Our survey catamaran noses up to quays, and the first thing to touch is the bonded joint where stem, hull sides and deck meet. Design the guard for it. Four a year, two per boat.

With x aft from the bow and z up from the keel, the stem is a 12 mm wide edge raked from x = 48 at z = 198 to x = -2 at z = 337. It stands 2 mm proud of the hull sides. These curve back to about 47 mm either side of the middle at x = 78. The deck's top is at z = 340.

The boat weighs 24 kg and docks at up to 0.5 m/s, which is 3 J. The guard lives in salt water and sun, and must leave the deck free to drain.

The faces that lie on the hull's sides are curved, and only four are needed a year, so I print it in PA12 powder. No tool is needed, and nylon is tough under knocks.

The guard is a T seen from ahead. One leg runs down the stem to z = 198. Two arms follow the deck edge back to x = 78 and reach down to z = 324. That covers the joint where a quay strikes first and leaves the rest of the hull bare.

The sides are about 4 mm thick, and the nose in front of the stem about 5. The inside follows the hull with a 0.2 mm gap for adhesive, and has a groove for the proud stem. The top laps over the deck's edge and is open in the middle, so water runs off. Its outer top edge is rounded to 5 mm.

How much of the 3 J it takes without cracking is to be tested.

The part in FreeCAD (millimetres):

```python
"""Bow bumper."""

import math

import FreeCAD as App
import Part
from FreeCAD import Vector

BOND = 0.2
DECK_Z = 340
HULL_NET = [
    [(86, -8, 72), (78, -8, 95), (64, -8, 137), (43, -8, 197), (17, -8, 272), (-10, -8, 350)],
    [(120, -8, -82), (108, 5, -43), (88, 14, 26), (61, 25, 117), (28, 32, 229), (-6, 37, 350)],
    [(230, -8, -4), (219, 18, 28), (200, 35, 84), (175, 56, 159), (144, 70, 251), (110, 79, 350)],
    [(400, -8, 38), (391, 36, 59), (376, 52, 100), (348, 73, 172), (314, 88, 262), (280, 98, 350)],
    [(560, -8, -20), (556, 65, 0), (548, 78, 32), (528, 99, 128), (502, 114, 245), (480, 125, 350)],
    [(720, -8, -62), (719, 68, -42), (716, 78, -9), (708, 97, 100), (698, 112, 234), (690, 122, 350)],
    [(890, -8, 44), (890, 56, 59), (890, 64, 85), (890, 80, 166), (890, 92, 264), (890, 100, 350)],
    [(1060, -8, 152), (1060, 59, 159), (1060, 61, 172), (1060, 70, 228), (1060, 78, 296), (1060, 83, 350)],
    [(1216, -8, 140), (1216, 47, 145), (1216, 46, 152), (1216, 51, 212), (1216, 57, 291), (1216, 60, 350)],
]
KEEL_T = 12
KEEL_PROUD = 2
BUMPER_T, BUMPER_GAP = 4, BOND
BOW_ARM_X, BOW_ARM_Z, BOW_LEG_Z = 78, 324, 198


def slab(outline, z0, z1, upright=False):
    """A flat outline, laid on a plane and extruded from z0 to z1."""
    solid = outline.translated(Vector(0, 0, z0)).extrude(Vector(0, 0, z1 - z0))
    return solid.rotated(Vector(0, 0, 0), Vector(1, 0, 0), 90) if upright else solid


def polygon(corners):
    """A closed outline; a corner with a third number is rounded to that radius."""
    points = [Vector(c[0], c[1], 0) for c in corners]
    ends, arcs = [], []
    for i, corner in enumerate(corners):
        point = points[i]
        if len(corner) > 2:
            radius = corner[2]
            back = (points[i - 1] - point).normalize()
            ahead = (points[(i + 1) % len(points)] - point).normalize()
            half = back.getAngle(ahead) / 2
            setback = radius / math.tan(half)
            start, end = point + back * setback, point + ahead * setback
            middle = point + (back + ahead).normalize() * (radius / math.sin(half) - radius)
            arcs.append(Part.Arc(start, middle, end).toShape())
            ends.append((start, end))
        else:
            arcs.append(None)
            ends.append((point, point))
    edges = []
    for i, arc in enumerate(arcs):
        edges.append(Part.LineSegment(ends[i - 1][1], ends[i][0]).toShape())
        if arc:
            edges.append(arc)
    return Part.Face(Part.Wire(edges))


hull_surface = Part.BezierSurface()
hull_surface.increase(len(HULL_NET) - 1, len(HULL_NET[0]) - 1)
for i, row in enumerate(HULL_NET):
    for j, pole in enumerate(row):
        hull_surface.setPole(i + 1, j + 1, Vector(*pole))
hull_patch = hull_surface.toShape()
hull_outward = math.copysign(1, hull_patch.normalAt(0.5, 0.5).y)


def hull_point(u, v, inset):
    """On the starboard side of a hull, or inset inside it: u runs aft and v up, each from 0 to 1."""
    point = hull_patch.valueAt(u, v)
    return point - hull_patch.normalAt(u, v) * (inset * hull_outward) if inset else point


def hull_side(inset):
    """All that lies to port of that surface."""
    grid = [[hull_point(i / 40, j / 24, inset) for j in range(25)] for i in range(41)]
    surface = Part.BSplineSurface()
    surface.approximate(Points=grid, DegMin=3, DegMax=8, Continuity=2, Tolerance=0.01)
    return surface.toShape().extrude(Vector(0, -200, 0))


def hull_line(inset, z, count=120):
    """Close points on the line where that surface meets the plane at height z, from the bow on."""
    points = []
    for k in range(count + 1):
        u = (k / count) ** 1.3
        low, high = 0, 1
        if hull_point(u, low, inset).z < z < hull_point(u, high, inset).z:
            for _ in range(8):
                middle = (low + high) / 2
                if hull_point(u, middle, inset).z < z:
                    low = middle
                else:
                    high = middle
            points.append(on_line([hull_point(u, low, inset), hull_point(u, high, inset)], "z", z))
    return points


def on_line(points, axis, value):
    """The first point of a line at which x, y or z has that value."""
    off = lambda p: p["xyz".index(axis)] - value
    a, b = next((a, b) for a, b in zip(points, points[1:]) if off(a) * off(b) <= 0)
    return a + (b - a) * (off(a) / (off(a) - off(b)))


def hull_room(inset, x0, x1, top, middle=0):
    """Both halves of the hull's body between x0 and x1; they begin at middle from the centre plane."""
    box = Part.makeBox(x1 - x0, 200 - middle, top + 20, Vector(x0, middle, -20))
    half = hull_side(inset).common(box)
    return half.fuse(half.mirror(Vector(0, 0, 0), Vector(0, 1, 0)))


out = BUMPER_T + BUMPER_GAP
sections = []
for z in (BOW_LEG_Z - 8, 242, 293, DECK_Z + out):
    stem = on_line(hull_line(0, z), "y", KEEL_T / 2).x - KEEL_PROUD
    side = [(stem - 0.6 * out, KEEL_T / 2 + 0.7 * out)]
    outer = hull_line(-out, z)
    for aft in (9, 24, 44, 68, 96):
        p = on_line(outer, "x", stem + aft)
        side.append((p.x, p.y))
    points = [Vector(x, y, z) for x, y in side[::-1] + [(stem - 1.3 * out, 0)] + [(x, -y) for x, y in side]]
    nose = Part.BSplineCurve()
    nose.interpolate(points)
    sections.append(Part.Wire([nose.toShape(), Part.LineSegment(points[-1], points[0]).toShape()]))
bumper = Part.makeLoft(sections, True, False, False, 8)

top_edges = [e for e in bumper.Edges if e.CenterOfMass.z > DECK_Z]
bumper = bumper.makeFillet(BUMPER_T + 1, [max(top_edges, key=lambda e: e.Length)])

profile = [(-30, 360), (BOW_ARM_X - 12, 360), (BOW_ARM_X, DECK_Z + 2, 8), (BOW_ARM_X, BOW_ARM_Z, 10), (28, BOW_ARM_Z, 12), (67, BOW_LEG_Z + 10, 12),
    (36, BOW_LEG_Z - 3), (-30, BOW_LEG_Z - 3)]
bumper = bumper.common(slab(polygon(profile), -80, 80, upright=True))
bumper = bumper.cut(slab(polygon([(8, 0), (24, -16, 16), (90, -40), (90, 40), (24, 16, 16)]), DECK_Z - 2, 360))  # open over the deck
bumper = bumper.cut(hull_room(-BUMPER_GAP, -20, 150, DECK_Z + BUMPER_GAP, KEEL_T / 2))

rim = [on_line(hull_line(0, z), "y", KEEL_T / 2) for z in (BOW_LEG_Z - 8, 242, 293, DECK_Z + BUMPER_GAP)]
stem = [(p.x - 1.07 * (KEEL_PROUD + BUMPER_GAP), p.z) for p in rim]
keel = polygon(stem + [(150, rim[-1].z), (150, rim[0].z)])
bumper = bumper.cut(slab(keel, -KEEL_T / 2 - BUMPER_GAP, KEEL_T / 2 + BUMPER_GAP, upright=True))

result = bumper.removeSplitter()
Part.show(result)
```
